Both ends of a mover's aluminium hull need a weatherproof closure that also carries the controls; one design must serve front and rear, 3,000 a year. With x from the middle and z from the floor, the hull's end has M5 threads at (±69.5, 194.5) and (±65.5, 45), wings to x ±140 at z 159, and a 4 mm foam gasket to be squeezed to 2.7 mm. Each closure takes a 22 mm panel control at z 63 and, above it, a 1.5 mm plate with M4 screws or a glued window, 78 mm wide. The front control is a socket, whose flange has two M3 screws at x ±16.5 and z 63; the rear one is a stop button, whose round 25 mm flange has no screws. The belts start at x ±84.5 and run at 70 mm radius about an axis at z 70, which comes as near as 25 mm behind the hull's end. A 2.4 GHz aerial sits inside the rear one, and sun, rain and knocks are daily.

Radio must pass and the shape is complex, so this is a moulding. ASA stands sun and rain, and one mould serves both ends. The rear closure so has the socket's two M3 holes as well, and a screw with a sealing washer closes each.

The wall is 2.7 mm, with 1° of draft along the pull. The control sits in a shallow recess under an overhanging chin, which shields it from above. The plate's seat leans back 27° so that a standing user can see it. Its opening is moulded along the pull, but the four M4 holes stand square to the seat and are drilled afterwards.

Plastic would creep under the screws and let the gasket go slack. Each M5 screw therefore tightens on a pressed-in metal sleeve, which also sets the 2.7 mm gap. A rib inside presses on the gasket, and a lip reaches 6 mm back from the sealing face, so that it laps 3.3 mm over the hull's top edge to shed rain.

The wings are cut away in an arch 3 mm clear of the lugs with the wheel fully forward.

The part in CadQuery (millimetres):

```python
"""End cap: x from the middle, z from the floor, y outward from its sealing face, which lies 2.7 mm off the hull's end."""

import math
import cadquery as cq

SIDES = (1, -1)  # right, left
CLEAR = {3: 3.4, 4: 4.5, 5: 5.5, 6: 6.6, 8: 9}  # clearance holes, ISO 273 medium
WHEEL_Y, WHEEL_R, BELT_T, LUG_H = 196, 53, 9.5, 7.5
AXLE_Z = WHEEL_R + BELT_T + LUG_H
HULL_Y = 226
DECK_Z = 196.5
RAIL_Z = 207.5
RAIL_IN = 55
RAIL_OUT = 76
RAIL_R = 8
WING_X = 140
WING_Z = 159
WING_ROOT = ((76, 172, 20), (108, 160.5, 90))  # corners and radii of the hollow sweep
FRAME_X = 80.5  # the arches begin here, 4 mm inside the belts' inner edges
GASKET_GAP = 2.7
WING_GAP = 1
CAP_Y = HULL_Y + GASKET_GAP
CAP_WALL, CAP_DRAFT, CAP_LIP, CAP_DEPTH = 2.7, 1, 6, 44
CAP_LIP_X, CAP_LIP_Z = 117, 161  # the lip laps over the hull inside and above these
CAP_OUTLINE = ((70.7, 34, 4), (70.7, 119.5, 2), (103, 129, 90), (140.5, 133, 0), (140.5, 158.5, 0), (104, 168, 90), (79.5, 178, 16), (79.5, 212.5, 12))
CAP_PROFILE = ((100, 42.5), (117, 39.5), (136, 34.8), (155, 27.9), (187, 14.8), (212, 3), (280, -30))  # z, y in the middle
CAP_SWEEP = (0, 0, 0, 0, 0, 0.3, 2.5, 8, 18, 29, 37, 42, 46, 49, 51.5, 53.5)  # how far the profile drops, every 10 in x
NOSE_X, FLANGE_T = 56.5, 3.3
CHIN, NOSE_FOOT = (39.7, 115), (16, 41)  # y, z
WELL_X, WELL_FLOOR_X, WELL_Z, WELL_Y = 36, 29, 101, 17  # the recess for stop button or socket
PANEL_HOLE, PANEL_HOLE_Z, SOCKET_SCREW_X = 22.3, 63, 16.5
TOP_SCREW, LOW_SCREW = (69.5, 194.5), (65.5, 45)  # x, z
TOP_SEAT_Y, POCKET_D = FLANGE_T, 10.5
LIMITER, LIMITER_PRESS = (5.3, 7, GASKET_GAP + TOP_SEAT_Y), 0.1  # each screw tightens on a metal sleeve, which sets the gasket's gap
PLATE_TILT, PLATE_TOP = 27, (1, 206.5)  # the switch plate's lean, and y, z of its top edge
PLATE_W, PLATE_SIDE, PLATE_L, PLATE_T, PLATE_R = 78, 54.5, 64.5, 1.5, 2.5
PLATE_SCREWS = ((34, 18.5), (16, 59))  # across, and down from the top edge
NOTCH_Z, NOTCH_FLARE = 209.7, 4
OPENING_W, OPENING = 58, (17, 51)  # behind plate and window; from and to, down from the top edge
SEAL_X = 68
SEAL_Z = 194
SEAL_RIB_T = 1.5
TRACK_GAP = 3  # the wings' undersides are cut back to clear the lugs
WING_RIBS, DECK_RIBS, RIB_T = (89, 99, 109), (12, 36), 1.3
TAKE_UP = (-18, 5)


def rounded(corners):
    """A flat outline through corners (u, v) or (u, v, radius)."""
    shape = cq.Face.makeFromWires(cq.Wire.makePolygon([cq.Vector(*c[:2]) for c in corners], close=True))
    for u, v, radius in (c for c in corners if len(c) > 2 and c[2]):
        corner = min(shape.Vertices(), key=lambda p: (p.Center() - cq.Vector(u, v)).Length)
        shape = shape.fillet2D(radius, [corner])
    return shape.outerWire()


def both_sides(half):
    """The corners of a right half, and after them their mirror images, anticlockwise."""
    return [*half, *[(-c[0], *c[1:]) for c in reversed(half)]]


def polar(radius, degrees):
    return radius * math.cos(math.radians(degrees)), radius * math.sin(math.radians(degrees))


CAP_SCREW_AT = [(s * x, z) for x, z in (TOP_SCREW, LOW_SCREW) for s in SIDES]

PLATE_PLANE = cq.Plane(origin=(0, *PLATE_TOP), xDir=(-1, 0, 0), normal=(0, *polar(1, PLATE_TILT)))  # the plate's outer face; its y runs up the slope
PLATE_SCREW_AT = [(s * x, -down) for x, down in PLATE_SCREWS for s in SIDES]


def cap_plane(y):
    """A plane across the cap, in which a sketch's x and y are the tug's -x and z."""
    return cq.Plane(origin=(0, y, 0), xDir=(-1, 0, 0), normal=(0, 1, 0))


def cap_peg(x, z, d, start, stop, draft=CAP_DRAFT):
    """A round peg along the pull, d across at start and slimmer towards stop."""
    slim = abs(stop - start) * math.tan(math.radians(draft))
    return cq.Solid.makeCone(d / 2, d / 2 - slim, abs(stop - start), cq.Vector(x, start, z), cq.Vector(0, stop - start, 0))


def cap_block(x0, x1, z0, z1, start, stop, spread, radius):
    """A block along the pull with round corners, which grows by spread (in x, in z) from start to stop."""
    sections = []
    for y, (dx, dz) in ((start, (0, 0)), (stop, spread)):
        left, right, low, high = -x1 - dx, -x0 + dx, z0 - dz, z1 + dz
        outline = rounded([(left, low, radius), (right, low, radius), (right, high, radius), (left, high, radius)])
        sections.append(outline.moved(cq.Location(cap_plane(y))))
    return cq.Solid.makeLoft(sections, True)


def cap_visor():
    """All that lies behind the cap's curved face: one profile, which drops away towards each wing."""
    sections = []
    for k in range(1 - len(CAP_SWEEP), len(CAP_SWEEP)):
        face = [(y, z) for z, y in CAP_PROFILE]
        section = (
            cq.Workplane("YZ", origin=(10 * k, 0, -CAP_SWEEP[abs(k)]))
            .moveTo(face[0][0] + 12, 0)
            .spline(face, includeCurrent=True)
            .lineTo(-50, face[-1][1])
            .lineTo(-50, 0)
            .close()
        )
        sections.append(section.val())
    return cq.Solid.makeLoft(sections)


def plate_outline(grow=0, top=0):
    """The switch plate's and the window's outline, down from the top edge."""
    half = PLATE_W / 2 + grow
    outline = (
        cq.Workplane("XY")
        .moveTo(half, -PLATE_SIDE - grow)
        .lineTo(half, top)
        .lineTo(-half, top)
        .lineTo(-half, -PLATE_SIDE - grow)
        .threePointArc((0, -PLATE_L - grow), (half, -PLATE_SIDE - grow))
        .close()
    )
    shape = cq.Face.makeFromWires(outline.val())
    return shape.fillet2D(PLATE_R + grow, shape.Vertices()).outerWire()


def cap_form(inset=0):
    """The cap as a solid; with an inset of one wall, the room inside it."""
    slope, back = math.tan(math.radians(CAP_DRAFT)), -CAP_LIP - bool(inset)
    outline = rounded(both_sides(CAP_OUTLINE))
    rim, crown = [
        outline.offset2D(-inset - (y + CAP_LIP + 2) * slope, "intersection")[0].moved(cq.Location(cap_plane(y)))
        for y in (back, CAP_DEPTH)
    ]
    seat_place = cq.Location(PLATE_PLANE) * cq.Location(cq.Vector(0, 0, -PLATE_T - inset))
    seats = [plate_outline(0.3 + inset + flare, 20).moved(seat_place) for flare in (0, NOTCH_FLARE * 3)]
    chin, foot, heel = cq.Vector(*CHIN), cq.Vector(*NOSE_FOOT), cq.Vector(FLANGE_T, CAP_OUTLINE[0][1])
    raked = [
        (p + cq.Vector(-0.8, 0.8) * inset).toTuple()[:2]
        for p in (heel + (heel - foot) * 0.05, foot, chin + (chin - foot) * 0.3)
    ]

    form = cq.Workplane(obj=cq.Solid.makeLoft([rim, crown], True))
    form = form.intersect(cap_visor().moved(cq.Location(cq.Vector(0, -1.12 * inset, 0))))
    # the nose rakes back under the chin
    form = form.cut(
        cq.Workplane("YZ")
        .polyline([(raked[0][0] - 2 * inset, 0), (80, 0), (80, raked[2][1]), *reversed(raked)])
        .close()
        .extrude(WING_X, both=True)
    )
    for side in SIDES:  # flanges beside the nose
        x0, x1 = sorted((side * (NOSE_X - inset), side * WING_X))
        form = form.cut(cap_block(x0, x1, 0, CHIN[1] + inset, -10 if inset else FLANGE_T, CAP_DEPTH + 2, (1, 1), 4 + inset))
    form = form.cut(cap_block(-WELL_FLOOR_X - inset, WELL_FLOOR_X + inset, 0, WELL_Z - 3 + inset, WELL_Y - inset, CHIN[0] - inset, (WELL_X - WELL_FLOOR_X, 3), 3 + inset))
    form = form.cut(cq.Solid.makeLoft([seats[0], seats[1].moved(cq.Location(cq.Vector(0, 15, 0)))], True))  # seat for plate or window
    form = form.cut(cap_block(-PLATE_W / 2 - 3 - inset, PLATE_W / 2 + 3 + inset, NOTCH_Z - inset, NOTCH_Z + 20, -10, 10, (0.4, 0.4), 1 + inset))
    for side in SIDES:
        form = form.cut(cap_peg(side * TOP_SCREW[0], TOP_SCREW[1], POCKET_D + 1.4 * inset + 1, 30, -1 if inset else TOP_SEAT_Y))
    return form


def cap_rib(x0, x1, z0, z1, start):
    """A rib that stands along the pull, from its tip at start into the cap's face."""
    return cap_block(x0, x1, z0, z1, start, CAP_DEPTH, (0.5, 0.5), 0.3)


def cap_hollows():
    """What the mould's core takes out of the cap: the room between its ribs, the hull's end, the holes, and the arches over the tracks."""
    half = SEAL_RIB_T / 2
    ribs = [cap_rib(-SEAL_X, SEAL_X, SEAL_Z - half, SEAL_Z + half, -0.5)]
    for side in SIDES:
        ribs += [cap_rib(side * SEAL_X - half, side * SEAL_X + half, CHIN[1] + 1, SEAL_Z - 3, -0.5)]
        ribs += [cap_rib(side * x - RIB_T / 2, side * x + RIB_T / 2, WING_Z, RAIL_Z, 0.2) for x in WING_RIBS]
        ribs += [cap_rib(side * x - RIB_T / 2, side * x + RIB_T / 2, DECK_Z + 1, RAIL_Z + 1, 0.5 - CAP_LIP) for x in DECK_RIBS]
    room = cap_form(CAP_WALL).cut(cq.Workplane("XY").newObject(ribs))

    lap = [(WING_X + 5, 0), (WING_X + 5, CAP_LIP_Z + 9), (CAP_LIP_X + 0.5, CAP_LIP_Z + 9), (CAP_LIP_X, CAP_LIP_Z), (WING_ROOT[1][0], CAP_LIP_Z + 0.5), (RAIL_OUT + 0.4, WING_ROOT[0][1] + 1, WING_ROOT[0][2]),
           (RAIL_OUT + 0.4, RAIL_Z + 0.4, RAIL_R), (RAIL_IN - 0.5, RAIL_Z + 0.4), (RAIL_IN - 0.5, DECK_Z + 0.5)]
    lap_outline = rounded(both_sides(lap)).moved(cq.Location(cap_plane(0)))
    hull_end = cq.Workplane(obj=cq.Solid.extrudeLinear(lap_outline, [], cq.Vector(0, -CAP_LIP - 1, 0)))
    # beside the gasket, the wings reach nearer to the hull
    beside = (
        cq.Workplane("XY")
        .box(2 * WING_X - RAIL_OUT - 3, GASKET_GAP, RAIL_Z, centered=False)
        .translate((RAIL_OUT + 3, WING_GAP - GASKET_GAP, 0))
    )
    hull_end = hull_end.cut(beside).cut(beside.mirror("YZ"))

    pane_top, pane_foot = [PLATE_TOP[1] - polar(down, PLATE_TILT)[0] for down in OPENING]
    holes = [cap_block(-OPENING_W / 2, OPENING_W / 2, pane_foot, pane_top, CAP_DEPTH, 2, (0.7, 0.7), 2),
             cap_peg(0, PANEL_HOLE_Z, PANEL_HOLE + 0.2, WELL_Y - 6, WELL_Y + 1)]
    holes += [cap_peg(s * SOCKET_SCREW_X, PANEL_HOLE_Z, CLEAR[3] + 0.2, WELL_Y - 6, WELL_Y + 1) for s in SIDES]
    holes += [
        cq.Solid.makeCylinder((LIMITER[1] - LIMITER_PRESS) / 2, TOP_SEAT_Y + 3, cq.Vector(x, -2, z), cq.Vector(0, 1, 0))
        for x, z in CAP_SCREW_AT
    ]
    arches = [
        cq.Solid.makeCylinder(AXLE_Z + TRACK_GAP, WING_X, cq.Vector(s * FRAME_X, WHEEL_Y + TAKE_UP[1] - CAP_Y, AXLE_Z), cq.Vector(s, 0, 0))
        for s in SIDES
    ]
    return [room.val(), hull_end.val(), *holes, *arches]


def moulded_cap():
    """The cap as it leaves the mould."""
    cap = cap_form()
    for hollow in cap_hollows():
        cap = cap.cut(hollow)
    return cap


def make_end_cap():
    screw_holes = (
        cq.Workplane(PLATE_PLANE)
        .pushPoints(PLATE_SCREW_AT)
        .circle(CLEAR[4] / 2)
        .extrude(-PLATE_T - CAP_WALL - 0.5)
    )
    return moulded_cap().cut(screw_holes)


result = make_end_cap()
```
